In a toy that changes from aircraft to robot, this lever swings the right wing outward and is itself moved by a slider. The datum is its pivot, a 3 mm steel pin square to the roof, with the wing closed.

1. The wing hangs on a 2 mm steel pin 39.5 mm forward and 14.4 mm outward of the pivot. The gap in its fork is 9.1 mm high.
2. The lever swings 70°, until that pin is straight out from the pivot.
3. The slider runs fore and aft above the lever and moves 8.3 mm forward to open. Its notch is 3.2 mm wide, open at the slider's edge, and reaches from 4 to 9 mm inward of the pivot. It starts 0.3 mm above the lever and is 2.2 mm thick.
4. Lifting the toy by its wing tip puts 0.22 N·m on the lever with the wing closed, and 0.28 N·m with it out, about the fore-and-aft axis.
5. Light grease, indoor use; 100,000 a year.

The slider's stroke and the swing fix the short arm: 8.3 / (2 × sin 35°) = 7.2 mm. It points inward and swings 35° to either side of square, so the peg moves least across the notch.

The wing's pin sets the long arm at √(39.5² + 14.4²) = 42 mm. The bar is 9 mm deep, which fills the fork and keeps the wing from drooping, and 3.4 mm wide. With the wing closed, the wing-tip load mostly twists it: about 0.21 N·m gives 8 MPa. With the wing out, 0.28 N·m bends it on edge, at 6 MPa.

Acetal runs well on steel pins, and one moulding joins bar, short arm and peg. The bores are 3.15 and 2.15 mm, 0.15 mm over their pins. Their eyes are 6.4 and 5.4 mm across, so about 1.6 mm of wall stands round each.

The 3 mm peg rises 2.5 mm, just through the slider, and has a chamfered tip. All of it draws in one direction from a two-plate mould.

CAD program (CadQuery, mm):

```python
"""Wing lever right. Its bar lies along x, which points 20 degrees outward of forward when the wing is closed."""

import math
import cadquery as cq

DRAFT = 0.5  # degrees
SHAFT_D = 2
LEAD_IN = 0.3  # chamfer of a bore's mouth and of a peg's tip
CLOSE_D = 2.15
LINK_W = 3.4
LINK_T = 9
LINK_L = 42
LINK_ANGLE = 20
LINK_SWING = 70
LINK_PIN_D = 3
LINK_HUB_D = 6.4
LINK_EYE_D = 5.4
LEVER_PEG_D = 3
LEVER_TAIL = 7.2


def toward(at, length, angle):
    return at[0] + length * math.cos(math.radians(angle)), at[1] + length * math.sin(math.radians(angle))


TAIL_ANGLE = 270 - LINK_SWING / 2


def link_bar():
    """A wing link along x from its pivot, deep enough to carry the toy by a wing; z = 0 is its underside."""
    bar = cq.Workplane("XY").center(LINK_L / 2, 0).rect(LINK_L, LINK_W).extrude(LINK_T, taper=DRAFT)
    hub = cq.Workplane("XY").circle(LINK_HUB_D / 2).extrude(LINK_T, taper=DRAFT)
    eye = cq.Workplane("XY").center(LINK_L, 0).circle(LINK_EYE_D / 2).extrude(LINK_T, taper=DRAFT)
    return bar.union(hub).union(eye)


def link_bore(x, d):
    """The room for a shaft that goes in at the top, with its lead-in."""
    mouth = cq.Workplane("XY", origin=(x, 0, LINK_T))
    shaft = mouth.circle(d / 2).extrude(-LINK_T)
    lead_in = mouth.circle(d / 2 + LEAD_IN).extrude(-LEAD_IN, taper=45)
    relief = mouth.circle(d / 2 + 0.04).extrude(-1.6, taper=1.2)  # eases the core out
    return shaft.union(lead_in).union(relief)


def make_wing_lever_right():
    angle = LINK_ANGLE - TAIL_ANGLE
    length = LEVER_TAIL + LINK_W / 2
    tail = (
        cq.Workplane("XY")
        .center(length / 2, 0)
        .placeSketch(cq.Sketch().rect(length, LINK_W).vertices().fillet(1.5))
        .extrude(LINK_T, taper=DRAFT)
        .rotate((0, 0, 0), (0, 0, 1), angle)
    )
    peg = (
        cq.Workplane("XY", origin=(*toward((0, 0), LEVER_TAIL, angle), LINK_T))
        .circle(LEVER_PEG_D / 2)
        .extrude(2.5)
        .faces(">Z")
        .chamfer(LEAD_IN)
    )
    return (
        link_bar()
        .union(tail)
        .union(peg)
        .cut(link_bore(0, LINK_PIN_D - SHAFT_D + CLOSE_D))
        .cut(link_bore(LINK_L, CLOSE_D))
    )


result = make_wing_lever_right()
```
